At both ends of a long drive tube, 17 mm outside and 9 mm inside, a robot's wrist drive needs a socket that slides on a splined shaft. The spline has 15 teeth of module 0.7, is 11.9 mm over its tips and 20 mm long. The socket passes 12.5 N m at most, at up to 4,300 rpm, and lets the shaft float endways. Bearings with a 17 mm bore are pushed onto the tube over its finished end. The yearly need is 800.

Splines can't be broached into the end of a tube more than a metre long, because the broach has to pass right through. So the socket is a separate short hub, broached from end to end and then welded to the tube.

It is turned from heat-treated 42CrMo4, the kind of steel that suits sliding spline teeth, and is 20 mm long, like the spline. With the tube in the middle of its float, the shaft's tip stands 1.5 mm clear of the tube's end, so 18.5 mm of the spline carries, and never less than 17 mm. The 9 mm bore matches the tube's and guides the broach. 42CrMo4 hardens and cracks beside a weld that is made cold, so hub and tube are heated to about 300 °C before welding and cooled slowly after it.

The outside is 16.8 mm, so the 17 mm bearings slip over it. That leaves 2.4 mm of wall outside the spline's grooves. At 12.5 N m the torsion there is about 18 MPa, so the bearings and not the torque decide the diameter. The teeth have a little play for sliding.

CAD program (CadQuery, mm):

```python
"""A6 hub."""

import math
import cadquery as cq


def sin(angle):
    return math.sin(math.radians(angle))


def cos(angle):
    return math.cos(math.radians(angle))


LEAD_IN = 0.5
SLIP = 0.04  # play for the sliding spline
SPLINE_MODULE = 0.7
SPLINE_L = 20
SPLINE = 15  # teeth
HUB_D, HUB_BORE = 16.8, 9


def tooth(module, teeth, thinner=0.0):
    """One flank of an involute tooth, as (radius, degrees from the tooth's middle), root to tip."""
    pitch, base = module * teeth / 2, module * teeth / 2 * cos(20)

    def involute(r):
        a = math.acos(min(base / r, 1))
        return math.tan(a) - a

    return [
        (r, math.degrees((math.pi * module / 2 - thinner) / (2 * pitch) + involute(pitch) - involute(r)))
        for r in (pitch + module * k for k in (-1.25, -0.5, 0.25, 1))
    ]


def spline(count, play=0.0):
    """The outline of a splined end; with play, that of its sleeve."""
    flank = tooth(SPLINE_MODULE, count, -2 * play)
    return [
        ((r + 2 * play) * cos(360 * k / count + a), (r + 2 * play) * sin(360 * k / count + a))
        for k in range(count)
        for r, a in [(r, -a) for r, a in flank] + flank[::-1]
    ]


sleeve = cq.Workplane("XY").polyline(spline(SPLINE, SLIP)).close().extrude(SPLINE_L)

hub = (
    cq.Workplane("XY")
    .circle(HUB_D / 2)
    .circle(HUB_BORE / 2)
    .extrude(SPLINE_L)
    .edges("%CIRCLE")
    .chamfer(LEAD_IN)
    .cut(sleeve)
)

result = hub
```
